- It fastens a screen's front frame inside its case, with no screw showing from the front.
- Front frame: painted aluminium sheet 1.5 mm thick, flush with the case's front edge and 0.2 mm clear of its walls all round. The part stands behind it, once at the left and once at the right.
- Case: side walls 3 mm thick. Two countersunk M3 × 8 screws come through each, 7.5 mm behind the front and 39 mm above and below the middle.
- Room: 8.5 mm between the case wall and the display; 122 mm inside height; 19 mm depth behind the frame.
- Load: finger pressure on the display passes through both parts to the four screws. The front comes out for service.
- Quantity: 600 a year.

A sheet 1.5 mm thick can't take a screw in its edge, so a bar behind it provides the thread. Flat 6061 bar does that with a saw cut and two tapped holes, and aluminium bonds well to the aluminium frame, whose back is masked from the paint where the bars go.

- **Thickness:** 7 mm. It stands against the case wall and stays 1.5 mm off the display. The screws reach 5 mm into it, ten turns of M3 thread.
- **Depth:** 12 mm. The screws lie 6 mm behind the frame's back, the middle of the bar, so the bar is symmetrical and fits either side, either way up.
- **Length:** 92 mm, 7 mm beyond each screw. The bar is bonded 0.2 mm proud of the frame's edge, so that it meets the wall. That leaves a bond of 6.8 × 92 mm, or 626 mm², ample for finger pressure and for lifting the front out.

It is tumbled, so no burr holds it off the wall, and left bare inside the case.

The part in CadQuery (millimetres):

```python
"""Bezel bar. The face that meets the case wall is on z = 0; x runs along the case's depth, y along its height from the middle."""

import cadquery as cq

BEZEL_BAR = (12, 92, 7)
CASE_SCREW_Y = 39
SIDES = (-1, 1)

result = (
    cq.Workplane("XY")
    .box(*BEZEL_BAR, centered=(True, True, False))
    .translate((0, 0, -BEZEL_BAR[2]))
    .pushPoints([(0, s * CASE_SCREW_Y) for s in SIDES])
    .circle(3 / 2)
    .cutThruAll()
)
```
